In an oil-filled three-stage gear train that rolls a robot's forearm, this wheel takes the second stage's torque to its shaft.

The shaft's seat is 38.05 mm thick and 23 mm long, and ends at a shoulder 57 mm across. Measure from that shoulder, back along the seat. A 10 mm wide, 20 mm long key stands 3 mm above the seat. The driving pinion has 17 teeth of module 2 and 20° pressure angle, lies 77 mm away, and spans 1 to 23 mm. Two larger wheels overlap this one from either side: one's face is 1 mm beyond the shoulder, the other's at 25 mm. The first turns 139.5 mm away, and its 152 mm drum runs past this wheel's whole width. The second sits on the pinion's shaft, and its 36 mm hub reaches to 23 mm.

Peak torque on this shaft is 740 N m, reversing, for up to a second. Backlash must be small, since it reaches the tool. Make 1,500 a year.

The wheel must fit between two others that pass close on both sides. The centre distance gives it 60 teeth, so it is 124 mm across the tips. The toothed rim is 20 mm wide, from 2 to 22 mm, which leaves 3 mm to each neighbour's toothed face, but only 1 mm to the 36 mm hub. The tips clear the 152 mm drum by 1.5 mm. A 54 mm hub, 2 mm long, sets the rim's place against the shoulder.

The bore is 37.98 mm on a 38.05 mm seat, so the wheel is put on hot. The grip holds about 940 N m, 200 over the peak, and the key is only a safeguard. A bore of 38.00 mm would hold roughly 670 N m, which is 70 short of the peak. The keyway is 10.04 mm wide, so the key would then bear only after the wheel had slipped by up to 0.04 mm, and at each reversal that play would reach the tool. For the tighter bore the shaft must be chilled in dry ice as well, since the hardened wheel bears no more than about 180 °C. The keyway clears the key's top by 0.3 mm, so the key cannot push the wheel off centre.

The pinion presses with 12.4 kN at peak, so the teeth are hobbed in 16MnCr5 and case hardened. They are thinned by just 0.025 mm for low backlash. Hardening warps a wheel of this size by more than that, so flanks and bore must be left with about 0.1 mm of stock a side and ground afterwards to the sizes drawn; left as hobbed, the mesh could bind. The web stays solid: at 20 mm wide there is little to save.

The model, in CadQuery:

```python
"""Wheel B, about z. The shaft's shoulder is at z = 311, and the brief's distances run from there toward -z."""

import math
import cadquery as cq

MODULE, TEETH = 2, 60
THINNED = 0.025  # what its teeth give to the backlash
STAGES = (272, 286), (289, 309), (312, 346)  # the gear train's three meshes along z; this wheel runs in the second

# DIN 6885 A
KEY_WIDE, KEY_HIGH, KEY_SEAT, KEY_SHAFT, KEY_MIDDLE = 10, 8, 5, 38, 299.5
BORE = KEY_SHAFT - 0.02  # 0.07 under the shaft's seat, so that the grip alone holds the peak torque


def polar(radius, angle):
    return radius * math.cos(math.radians(angle)), radius * math.sin(math.radians(angle))


def teeth(module, count, thinned, start, end):
    """What the hob takes from a blank: involute gaps of 20 degrees, with a tooth on +x."""
    pitch, pressure = module * count / 2, math.radians(20)
    base, root, tip = pitch * math.cos(pressure), pitch - 1.25 * module, pitch + module + 0.05

    def half(radius):
        angle = math.acos(base / radius)
        return math.degrees((math.pi * module / 2 - thinned) / (2 * pitch) + math.tan(pressure) - pressure - math.tan(angle) + angle)

    step = 360 / count
    radii = [root + share * (tip - root) for share in (0, 0.1, 0.3, 0.65, 1)]
    gaps = cq.Workplane("XY", origin=(0, 0, start)).circle(tip + 2)
    for k in range(count):
        rise = [polar(r, k * step - half(r)) for r in radii]
        fall = [polar(r, k * step + half(r)) for r in reversed(radii)]
        gaps = gaps.lineTo(*rise[0]) if k else gaps.moveTo(*rise[0])
        gaps = gaps.threePointArc(rise[1], rise[2]).threePointArc(rise[3], rise[4])
        gaps = gaps.lineTo(*fall[0])
        gaps = gaps.threePointArc(fall[1], fall[2]).threePointArc(fall[3], fall[4])
    return gaps.close().extrude(end - start)


start, end = STAGES[1]
shoulder = STAGES[2][0] - 1
rim, hub, bore = MODULE * (TEETH + 2) / 2, 54 / 2, BORE / 2
lead = 0.5

# The half section, with a chamfer on each edge
blank = (
    cq.Workplane("XZ")
    .polyline([
        (bore + lead, start),
        (rim - lead, start),
        (rim, start + lead),
        (rim, end - lead),
        (rim - lead, end),
        (hub, end),
        (hub, shoulder - lead),
        (hub - lead, shoulder),
        (bore + lead, shoulder),
        (bore, shoulder - lead),
        (bore, start + lead),
    ])
    .close()
    .revolve(360, (0, 0, 0), (0, 1, 0))
)

keyway_top = KEY_SHAFT / 2 - KEY_SEAT + KEY_HIGH + 0.3
keyway = (
    cq.Workplane("XY", origin=(0, 0, KEY_MIDDLE))
    .box(keyway_top, KEY_WIDE + 0.04, 60, centered=(False, True, True))
)

result = blank.cut(keyway).cut(teeth(MODULE, TEETH, THINNED, start, end))
```
